A centrifuge's motor pokes up through the middle of the rotor bowl. This cover keeps spilled samples off it while cooling air passes. Heights are in millimetres from the motor's top face.

- Motor: 80 across, three M4 threads in its top at radius 28, 120° apart.
- Drive hub: 20 across, turns in the middle from height 2 upward. The rotor turns above height 19.
- Bowl: a raised collar, 90 inside and 95 outside, surrounds the motor. Its top is at −4 and the bowl's floor at −11.
- Air rises between motor and collar and must flow on into the bowl.
- Liquid on the cover must drain outside the collar and must not reach the shaft.
- Motor and cover sway together fore and aft by up to 109 × tan 0.8° = 1.5 against the bowl.
- Live windings lie below; the surface is wiped with 70 % ethanol.
- Make 3,000 a year.

Air has to get out where liquid must not get in, so the cover works like an umbrella over the bowl's collar. It is a disc 109 mm across whose brim slopes down to 6 mm below the motor's face. That is 2 mm lower than the collar's top, so drips fall outside it, and 5 mm above the bowl's floor, so air can leave. The narrowest gap to the collar is 2.4 mm, more than the 1.5 mm sway.

A second collar rings the drive hub and stands 7.5 mm above the disc, so a puddle can't run to the shaft. Its 30 mm bore leaves 5 mm round the hub, and its top stays 9 mm below the rotor.

The material is polypropylene V0, which ethanol doesn't attack and which resists burning above the windings. The disc is 2.5 mm thick. Brim and collar taper open along the axis, so a plain two-part mould releases the piece without slides.

CAD program (build123d, mm):

```python
"""Motor cover."""

from build123d import *

CUT = Mode.SUBTRACT
THROAT_R = 45
COVER_T = 2.5
MOUNTS, MOTOR_BOLTS, COVER_BOLTS = ([(p.position.X, p.position.Y) for p in PolarLocations(*a)] for a in ((56, 3, 90), (28, 4, 45), (28, 3, 90)))


def turned(points, rounds=()):
    """A half section (r, z) revolved about z."""
    with BuildPart() as body:
        with BuildSketch(Plane.XZ) as half:
            Polygon(*points, align=None)
            for corner, radius in rounds:
                fillet(half.vertices().sort_by_distance((*points[corner], 0))[0], radius)
        revolve(axis=Axis.Z)
    return body.part


def bore(plane, points, d, depth):
    """Holes that reach depth to both sides of a plane, to be cut from a piece."""
    with BuildPart() as holes:
        with Locations(*[plane * Pos(p) for p in points]):
            Cylinder(d / 2, 2 * depth)
    return holes.part


with BuildPart() as cover:
    add(turned([(15, 0), (THROAT_R + 2.5, 0), (THROAT_R + 7, -6), (THROAT_R + 9.5, -6), (THROAT_R + 9.5, -4.3), (THROAT_R + 4, COVER_T), (17.3, COVER_T), (17.1, 10), (15.15, 10)],
               rounds=[(1, 2), (5, 4.5), (6, 1)]))
    add(bore(Plane.XY, COVER_BOLTS, 4.5, COVER_T), mode=CUT)

result = cover.part
```
